Two of these per leg, 400 a year, carry the rocking pin of a prosthetic knee's brake.

The pin is a hardened, ground dowel of 10 mm, held fast in two steel ears 18.2 mm apart. Between the ears sits the jaw of the brake block, 17.4 mm wide and centred. One goes in from each side. The jaw is not bored yet; its lower edge is 8.5 mm below the pin's axis, and at least 2 mm of steel must stay there.

With each step the jaw rocks on the pin by one or two degrees. At worst the pin pulls with 9.4 kN, shared by the two. Steel must not rub on steel, at the pin or at the ears. Nobody will grease it, since the brake next to it has to stay dry.

A slow rock of a degree or two under high load, without grease, suits a plain bush of phosphor bronze on the hard pin. It is turned and reamed from bar.

Each bush is 9 mm long. The pair then measures 18 mm in a 17.4 mm jaw, so each stands 0.3 mm proud and bronze, not the jaw, faces the ear. That leaves 0.2 mm of side play between the ears. At 4.7 kN the pressure is 4700 / (10 × 8.6) = 55 MPa.

The outside is 12.03 mm, pressed into a 12 mm bore with 0.03 mm of interference. That makes a wall of 1 mm and leaves 2.5 mm of steel below it. The bore is 10.03 mm, and is reamed again once pressing has closed it. Small chamfers at both ends help it start into the jaw.

CAD program (build123d, mm):

```python
"""Pin bush."""

from build123d import *

LEAD_IN = 0.3
PRESS = 0.03
BRAKE_PIN_D = 10
PIN_BUSH_D = 12
PIN_BUSH_L = 9


def outline(points):
    """A face through points; a third number rounds that corner."""
    with BuildSketch() as sketch:
        with BuildLine():
            Polyline([p[:2] for p in points], close=True)
        make_face()
        for x, y, radius in (p for p in points if len(p) == 3):
            fillet(sketch.vertices().sort_by_distance((x, y))[0], radius)
    return sketch.sketch


def bush_profile(bore, outside, length, edge=LEAD_IN):
    r, R = bore / 2, outside / 2
    return [(r + edge, 0), (R - edge, 0), (R, edge), (R, length - edge), (R - edge, length), (r + edge, length), (r, length - edge), (r, edge)]


PIN_BUSH = bush_profile(BRAKE_PIN_D + 0.03, PIN_BUSH_D + PRESS, PIN_BUSH_L, 0.2)
profile = PIN_BUSH

with BuildPart() as part:
    revolve(Plane.XZ * outline(profile), Axis.Z)

result = part.part
```
